- The pivot in the pull linkage of a small air-driven clamp. The same pin serves at both ends of the link.
- Datum: the middle of the joint. A steel fork, 9 mm over its cheeks with a 5.2 mm slot, holds a steel tongue 5 mm thick.
- All holes are reamed to 6 mm and have a 0.3 mm lead-in at the outer faces.
- Load: up to 616 N across the pin. The joint rocks through as much as 25°, about a million closings a year.
- Greased, but open to dust.
- A fitter must be able to take it out from the side with hand tools and put it back.
- Needed: 800 a year.

Wear decides the material here, not strength. In double shear the pin sees 616 / (2 × 27.9 mm²) = 11 MPa, but it rocks a million times a year in dusty grease. It is therefore stainless steel 420, grooved, then hardened and ground.

The diameter is 5.96 mm, which gives 0.04 mm of play in the reamed holes: it slides in by hand and still holds the joint closely.

A standard size 4 clip at each end keeps it in and comes off sideways. Each groove is 4 mm in diameter and 0.75 mm wide and starts 0.15 mm outside the fork, so the clips don't pinch the cheeks. The pin is 14 mm long. That leaves 1.6 mm of steel outside each groove, including a 0.4 mm chamfer that finds the hole.

The model, in build123d:

```python
"""Link pin."""

from build123d import *

PIN_HOLE, PIN_PLAY, PIN_OVER, PIN_CHAMFER = 6, 0.04, 2.5, 0.4
PIN_D = PIN_HOLE - PIN_PLAY
CLIP_GROOVE_D = 4
CLIP_GROOVE_W = 0.75
CLIP_GAP = 0.15
KNUCKLE_FLATS = 9
grip = KNUCKLE_FLATS

with BuildPart() as pin:
    Cylinder(PIN_D / 2, grip + 2 * PIN_OVER)
    chamfer(pin.edges().filter_by(GeomType.CIRCLE), PIN_CHAMFER)
    with BuildSketch(Plane.XZ):
        with Locations((CLIP_GROOVE_D / 2, 0)), GridLocations(0, grip + 2 * CLIP_GAP + CLIP_GROOVE_W, 1, 2):
            Rectangle(PIN_D, CLIP_GROOVE_W, align=(Align.MIN, Align.CENTER))
    revolve(axis=Axis.Z, mode=Mode.SUBTRACT)

result = pin.part
```
